Sixteen magnets are glued in a ring on a flat steel back iron, in a generator's rotor. Neighbours have opposite poles and pull each other sideways, so something must hold them on pitch while the glue sets. It stays in the rotor.

- Back iron: 208 mm outside, 104 mm bore
- Magnets: wedges 45 mm long, 18 mm wide at the inner end and 32 mm at the outer, 8 mm thick, corners rounded 1.5 mm
- Magnet centres 77.5 mm from the axis, every 22.5°, the first at 11.25°
- Magnet outlines are left as sintered and vary by 1%
- Plugs stand in the iron's eight M4 holes, 100 mm from the axis, every 45° from 0°
- Resin is poured on top afterwards, to 7 mm above the iron, and must grip the magnets' sides
- No magnetic path from pole to pole
- The housing round the iron starts at 208.3 mm diameter
- 6,000 a year, two to a generator

A steel comb would lead flux from each magnet straight to its neighbour, so this one is aluminium, 5052-H32 sheet. At 2 mm thick it holds the magnets by their feet and leaves 5 mm of their height for the resin.

The windows are 0.35 mm larger than the magnets all round. One per cent of 45 mm is 0.45 mm, or 0.23 mm at each end, so the largest magnet still drops in. About 3.2 mm of metal is left between windows at their inner ends.

Eight 4.5 mm holes fit over the plugs and set the comb's angle on the iron. Beside each hole only about 1.2 mm remains to the nearest window. That is less than the sheet's thickness and would distort under a punch, so the comb is laser-cut.

The outside is 207.4 mm across, just inside the iron's edge, so the comb can't touch the housing. The bore matches the iron's.

The model, in FreeCAD:

```python
"""Magnet comb."""

import math

import FreeCAD as App
import Part
from FreeCAD import Vector

LUGS = 8
CLEAR = {4: 4.5, 5: 5.5}
POLES = 2 * LUGS
MAGNET_R = 77.5
MAGNET_L = 45
MAGNET_NARROW = 18
MAGNET_WIDE = 32
IRON_IN = 52
IRON_OUT = 104
IRON_SCREW_R = 100
COMB_T = 2
COMB_PLAY = 0.35


def wedge(near, far, narrow, wide, corner, play, height):
    """A trapezium along x, from its half widths, grown by play all round."""
    slope = (wide - narrow) / (far - near)
    side = play * math.hypot(1, slope)
    near, far = near - play, far + play
    narrow, wide = narrow + side - play * slope, wide + side + play * slope
    plan = Part.makePolygon([
        Vector(near, -narrow, 0),
        Vector(far, -wide, 0),
        Vector(far, wide, 0),
        Vector(near, narrow, 0),
        Vector(near, -narrow, 0),
    ])
    body = Part.Face(plan).extrude(Vector(0, 0, height))
    uprights = [e for e in body.Edges if e.BoundBox.ZLength > height / 2]
    return body.makeFillet(corner + play, uprights)


def pole(play, height):
    return wedge(-MAGNET_L / 2, MAGNET_L / 2, MAGNET_NARROW / 2, MAGNET_WIDE / 2, 1.5, play, height)


thickness = COMB_T
play = COMB_PLAY

window = pole(play, thickness).translated(Vector(MAGNET_R, 0, 0))
screw = Part.makeCylinder(CLEAR[4] / 2, thickness, Vector(IRON_SCREW_R, 0, 0))

cuts = [Part.makeCylinder(IRON_IN, thickness)]
for i in range(POLES):
    cuts.append(window.rotated(Vector(0, 0, 0), Vector(0, 0, 1), (i + 0.5) * 360 / POLES))
for i in range(LUGS):
    cuts.append(screw.rotated(Vector(0, 0, 0), Vector(0, 0, 1), i * 360 / LUGS))

result = Part.makeCylinder(IRON_OUT - 0.3, thickness).cut(cuts)
Part.show(result)
```
